We need the locking pin for a cane with two sliding tubes. It passes through a 6.2 mm hole in each and carries the user's full 1,000 N across them. From the common axis, the inner tube's wall runs from 8.3 to 9.5 mm and the outer one's from 10 to 11 mm. A leaf spring 0.8 mm thick and 10 mm wide pushes the pin outward; its outer face rests 6.6 mm from the axis and has a 3.6 mm hole for fixing. A thumb presses the pin in until it frees the outer tube and clears a 9.6 mm radius further down, but it must never leave the inner tube's hole. A fixed stop stands 2.0 mm past the axis, on the far side. The pin gets wet and is rubbed by the tubes. Yearly need: 100,000.

The load is shear between the tubes. A 6 mm pin has 28 mm², so it sees 35 MPa, which brass bears easily. Brass also heads cold from wire in two blows, and nickel plating protects it from wet and rubbing.

The pin stands 5 mm proud of the outer tube, enough for a thumb to find. Pressing it flush leaves 1 mm to go before it clears the bore. So the nose narrows to 5.5 mm and has a 2.7 mm radius, almost a full dome, and the hole's edge cams it in as the tube is moved.

A 7.5 mm flange bears on the inner tube's bore and keeps the pin from flying out. A 3.5 mm tail goes through the leaf and is riveted to a head 5 mm across and 1 mm thick. That head meets the stop after 6.8 mm, when the nose is 9.2 mm from the axis: clear of the 9.6 mm radius, and still 0.9 mm inside the inner wall.

CAD program (CadQuery, mm):

```python
"""Button. As riveted; the origin is on the flange's back."""

from math import sqrt
import cadquery as cq

UPPER_D, LOWER_D = 22, 19
LOWER_WALL = 1.2
LOWER_BORE = LOWER_D - 2 * LOWER_WALL
BUTTON_D, BUTTON_PROUD, NOSE_D = 6, 5, 5.5
NOSE_ROUND = 2.7  # a full dome, which the hole's edge cams in once it is pressed flush
RIVET_D = 3.5
RIVET_HEAD_D = 5
RIVET_HEAD_H = 1
FLANGE_D = 7.5
BUTTON_EDGE = 0.2
LEAF_T = 0.8
LEAF_W = 10
BUTTON_X = sqrt((LOWER_BORE / 2) ** 2 - (LEAF_W / 2) ** 2)  # the leaf's face, with both edges on the bore
FLANGE_T = sqrt((LOWER_BORE / 2 - BUTTON_EDGE) ** 2 - (FLANGE_D / 2 - BUTTON_EDGE) ** 2) + BUTTON_EDGE - BUTTON_X  # its rim is on the bore too
HEAD_L = UPPER_D / 2 + BUTTON_PROUD - BUTTON_X

back = -LEAF_T - RIVET_HEAD_H
profile = (
    cq.Sketch()
    .polygon([
        (0, back), (RIVET_HEAD_D / 2, back), (RIVET_HEAD_D / 2, -LEAF_T), (RIVET_D / 2, -LEAF_T),
        (RIVET_D / 2, 0), (FLANGE_D / 2, 0), (FLANGE_D / 2, FLANGE_T), (BUTTON_D / 2, FLANGE_T),
        (BUTTON_D / 2, HEAD_L - BUTTON_PROUD), (NOSE_D / 2, HEAD_L), (0, HEAD_L), (0, back),
    ])
    .vertices(">Y and (not <X)").fillet(NOSE_ROUND)
    .reset()
    .vertices(">X or (<Y and (not <X))").fillet(BUTTON_EDGE)
    .reset()
)

button = cq.Workplane("XZ").placeSketch(profile).revolve(360, (0, 0, 0), (0, 1, 0))

result = button
```
